To judge how strongly a neighbour's infrared arrives, a small robot has six light sensors lying flat round its top deck, each seeing 30 degrees either side of its axis. This is the body of one. Two 0.45 mm square leads, 2.54 mm apart, rise from the deck, bend forward and enter its back 1.3 mm ahead of their holes and 2.4 mm above the deck. A chip resistor up to 0.6 mm high may lie under its nose. It works indoors under lamps, and 3,000 are needed a year.

A lens and a housing in one piece is the natural form here, so the body is cast in epoxy round its leads, dyed black to hold back visible light.

The barrel is 3 mm across and ends in a full dome of 1.5 mm radius, which narrows the view towards the 30 degrees asked. Overall it is 4.4 mm long.

The leads span 2.99 mm over their outer faces, as wide as the barrel itself. A flange 3.6 mm across and 1 mm thick at the back therefore covers them with 0.3 mm on each side.

Lying with its axis 2.4 mm up, the flange clears the deck by 0.6 mm and the barrel by 0.9 mm. The resistor fits under the nose, and solder joints stay open to view.

The part in build123d (millimetres):

```python
"""Phototransistor."""

from build123d import *

LAMP_D = 3
EYE_UP = 2.4
EYE_FLANGE = (3.6, 1)
EYE_BACK = 1.3  # from its holes to its flange
EYE_L = 4.4
ON_FLOOR = (Align.CENTER, Align.CENTER, Align.MIN)

with BuildPart() as body:
    with Locations(Location((EYE_BACK, 0, EYE_UP), (0, 90, 0))):
        Cylinder(EYE_FLANGE[0] / 2, EYE_FLANGE[1], align=ON_FLOOR)
        Cylinder(LAMP_D / 2, EYE_L - LAMP_D / 2, align=ON_FLOOR)
        with Locations((0, 0, EYE_L - LAMP_D / 2)):
            Sphere(LAMP_D / 2)

result = body.part
```
